A bevel pinion needs a carrier that bolts to the back of an axle case. Measure along the pinion's axis from the point where it crosses the axle.

The case's face is at 24 mm, with a 23 mm bore and M3 threads, 5 deep, at ±11.5 across and ±12.5 up. The pinion shaft has a shoulder at 21.5 and a 6 mm bearing seat from there to 42, where a turning joint 11 mm across begins. Two sealed ball bearings, 6 x 19 x 6, are to carry it. If the axle jams, the shaft passes 4 N m and its teeth push sideways with 760 N at 16.7 mm. Gear mesh depends on this piece, so both bearings must be in line with the bore. Mud and spray reach it from behind. Ten a year.

The teeth overhang the bearings, so I put the bearings as far apart as the shaft allows. The front one starts at its shoulder, at 21.5 mm, and the rear one ends at 41.5, half a millimetre short of the joint. Their middles are then 14 mm apart, and the front one takes about 760 × (14 + 7.8) / 14 = 1.2 kN. That is above the static rating of a bearing this size, about 0.9 kN, so a jam may mark it.

Everything that must align is round, so the piece is turned from 6061-T6. Each end has an 18.99 mm seat, with a 16 mm bore between them that leaves a shoulder for each outer ring. The 22.96 mm spigot enters the case by 2.5 mm and centres the pinion.

The flange is 4 mm thick and milled to 30 x 31 mm, just enough round four 3.4 mm holes. Behind it the nose is 24 mm across: 2.5 mm of wall round the rear bearing, and 2 mm of room beside the screw heads. It is anodised against the mud.

CAD program (CadQuery, mm):

```python
"""Pinion housing."""

import math
import cadquery as cq

M3_CLEAR = 3.4
SEAT = {685: 10.99, 686: 12.99, 626: 18.99, 688: 15.99, 6800: 18.99}       # N7 seats for ball bearings 5 x 11, 6 x 13, 6 x 19, 8 x 16 and 10 x 19
CASE = 48
NOSE_D = 23
FLANGE = 4
PINION_BEARINGS = (21.5, 35.5)
PINION_BEARING_W = 6
NOSE_FLANGE, NOSE_SCREW = (30, 31), (11.5, 12.5)


def chamfered(profile):
    """A turned section from corners (radius, z) or (radius, z, chamfer)."""
    points = []
    for before, corner, after in zip([profile[-1], *profile], profile, [*profile[1:], profile[0]]):
        if len(corner) == 2:
            points.append(corner)
            continue
        for other in (before, after):
            share = corner[2] / math.dist(other[:2], corner[:2])
            points.append(tuple(c + (o - c) * share for c, o in zip(corner[:2], other)))
    return points


NOSE_FRONT, NOSE_BACK, NOSE_FLANGE_R = PINION_BEARINGS[0], PINION_BEARINGS[1] + PINION_BEARING_W, 21
PINION_HOUSING = [(8, NOSE_FRONT + PINION_BEARING_W), (SEAT[626] / 2, NOSE_FRONT + PINION_BEARING_W), (SEAT[626] / 2, NOSE_FRONT, 0.3), (NOSE_D / 2 - 0.02, NOSE_FRONT, 0.3), (NOSE_D / 2 - 0.02, CASE / 2),
                  (NOSE_FLANGE_R, CASE / 2), (NOSE_FLANGE_R, CASE / 2 + FLANGE), (12, CASE / 2 + FLANGE), (12, NOSE_BACK, 0.5), (SEAT[626] / 2, NOSE_BACK, 0.3), (SEAT[626] / 2, PINION_BEARINGS[1]), (8, PINION_BEARINGS[1])]

outline = cq.Workplane("XY").rect(*NOSE_FLANGE).extrude(NOSE_BACK).edges("|Z").fillet(3)

housing = (
    cq.Workplane("XZ")
    .polyline(chamfered(PINION_HOUSING))
    .close()
    .revolve(360, (0, 0), (0, 1))
    .intersect(outline)
)

screw_holes = (
    cq.Workplane("XY", origin=(0, 0, CASE / 2))
    .rarray(2 * NOSE_SCREW[0], 2 * NOSE_SCREW[1], 2, 2)
    .circle(M3_CLEAR / 2)
    .extrude(FLANGE)
)

result = housing.cut(screw_holes)
```
